In the gear train that tilts a robot's wrist, this shaft takes torque from one wheel and passes it to the next. Positions count along it from the inner face of the first bearing. Roller bearings of 20 mm bore and 14 mm width stand at -14 to 0 and at 77 to 91 mm, and the shaft needs 0.4 mm of end float. A wheel with a 25 mm bore and a keyway for an 8 x 7 x 18 key sits at 20 to 40 mm. At 46 to 74 mm the shaft must drive an 84-tooth wheel of module 2, profile shift -0.3, at 99 mm centre distance and a ratio of 5.6. It carries 64 N m rated and 140 N m at peak, at 440 rpm, in oil. Our shop hobs and hardens gears but can't grind teeth. Output is 400 a year.

A ratio of 5.6 from 84 teeth gives a 15-tooth pinion, too small to bore out for a 25 mm shaft, so the teeth are cut on the shaft itself. A shift of +0.3 keeps 15 teeth from being undercut and matches the wheel's -0.3.

At peak the teeth push with 140 / 0.015 = 9.3 kN, or 9,300 / (28 × 2) = 166 MPa before the tooth-form factor. That calls for case-hardened 16MnCr5. The flanks stay as hardened, and only the journals and the wheel's seat are ground.

The teeth run from 40 to 75 mm, wider than their mate. Their root circle, 26.2 mm, is larger than the 25.05 mm seat, so the wheel slides on from the bearing end and stops against them. Its 0.05 mm of shrink carries about 470 N m, and the key is a second safeguard. The far shoulder lies at 76.6 mm, which gives the 0.4 mm of float.

The part in FreeCAD (millimetres):

```python
"""First shaft, along z. The inner face of the first bearing lies at z = 130, so z is the brief's position plus 130."""

import math
import FreeCAD as App
import Part
from FreeCAD import Vector

X, Z = Vector(1, 0, 0), Vector(0, 0, 1)
BEARING_FIT = 0.015  # k6 journals
TIGHT = 0.05  # under small wheels that are shrunk on


def polar(radius, angle, level):
    return Vector(radius * math.cos(math.radians(angle)), radius * math.sin(math.radians(angle)), level)


TOOTH_PLAY, QUENCH_GROWTH = 0.02, 0.001  # of the module, and of the diameter


def gear(module, teeth, start, end, shift=0):
    """Involute spur teeth, 20 degrees, between two levels of z."""
    slant, pitch = math.radians(20), module * teeth / 2
    top = module * (teeth + 2 + 2 * shift) / 2
    base, root = pitch * math.cos(slant), top - 2.25 * module
    backlash = round(module * (TOOTH_PLAY + QUENCH_GROWTH * teeth * math.tan(slant)), 2)
    thick = module * (math.pi / 2 + 2 * shift * math.tan(slant)) - backlash

    def involute(r):
        a = math.acos(min(base / r, 1))
        return math.tan(a) - a

    def half(r):
        return math.degrees(thick / 2 / pitch + involute(pitch) - involute(r))

    foot = max(root, base)
    radii = [foot, foot + 0.6 * (top - foot), top]
    flanks = [
        [polar(r, 360 * k / teeth + side * half(r), start) for r in radii[::-side]]
        for k in range(teeth)
        for side in (-1, 1)
    ]
    corner = root / math.cos(math.radians(180 / teeth - half(foot)))

    def sunk(p):
        return Vector(p.x * corner / foot, p.y * corner / foot, p.z)

    edges = []
    for k, (a, b) in enumerate(zip(flanks, flanks[1:] + flanks[:1])):
        if k % 2 and foot > corner:
            land = [a[-1], sunk(a[-1]), sunk(b[0]), b[0]]
        else:
            land = [a[-1], b[0]]
        edges.append(Part.Arc(*a).toShape())
        edges += [Part.LineSegment(p, q).toShape() for p, q in zip(land, land[1:])]
    return Part.Face(Part.Wire(edges)).extrude(Z * (end - start))


def key_seat(width, length, shaft, sunk, middle):
    """The seat of a parallel key, DIN 6885 A, on the +x side of a shaft about z."""
    floor, r = shaft / 2 - sunk, width / 2
    low, high = middle - (length - width) / 2, middle + (length - width) / 2
    edges = [
        Part.LineSegment(Vector(floor, r, low), Vector(floor, r, high)).toShape(),
        Part.Arc(Vector(floor, r, high), Vector(floor, 0, high + r), Vector(floor, -r, high)).toShape(),
        Part.LineSegment(Vector(floor, -r, high), Vector(floor, -r, low)).toShape(),
        Part.Arc(Vector(floor, -r, low), Vector(floor, 0, low - r), Vector(floor, r, low)).toShape(),
    ]
    return Part.Face(Part.Wire(edges)).extrude(X * (sunk + 1))


END_FLOAT = 0.4  # of a gear shaft, whose second bearing stands in a cover on a gasket
JOURNAL, WHEEL_SEAT = 20 + BEARING_FIT, 25 + TIGHT
CHEEK_FACE = 130
GEAR_START, GEAR_END = 170, 205
LID_BEARING = 207
SHOULDER_END = LID_BEARING - END_FLOAT
SHAFT_START, SHAFT_END = CHEEK_FACE - 14, LID_BEARING + 14
FIRST_KEY_Z = 159
LEAD = 0.5  # lead-in chamfers

# The line (radius, z) of the stepped shaft
hub = [
    (0, SHAFT_START),
    (JOURNAL / 2 - LEAD, SHAFT_START),
    (JOURNAL / 2, SHAFT_START + LEAD),
    (JOURNAL / 2, CHEEK_FACE),
    (WHEEL_SEAT / 2 - LEAD, CHEEK_FACE),
    (WHEEL_SEAT / 2, CHEEK_FACE + LEAD),
    (WHEEL_SEAT / 2, GEAR_START),
    (25 / 2, GEAR_END),
    (25 / 2, SHOULDER_END - LEAD),
    (25 / 2 - LEAD, SHOULDER_END),
    (JOURNAL / 2, SHOULDER_END),
    (JOURNAL / 2, SHAFT_END - LEAD),
    (JOURNAL / 2 - LEAD, SHAFT_END),
    (0, SHAFT_END),
]
section = Part.Face(Part.makePolygon([Vector(r, 0, z) for r, z in hub + hub[:1]]))
shaft = section.revolve(Vector(0, 0, 0), Z, 360)

piece = shaft.fuse(gear(2, 15, GEAR_START, GEAR_END, 0.3)).removeSplitter()
piece = piece.cut(key_seat(8, 18, 25, 4, FIRST_KEY_Z))

result = piece
Part.show(result)
```
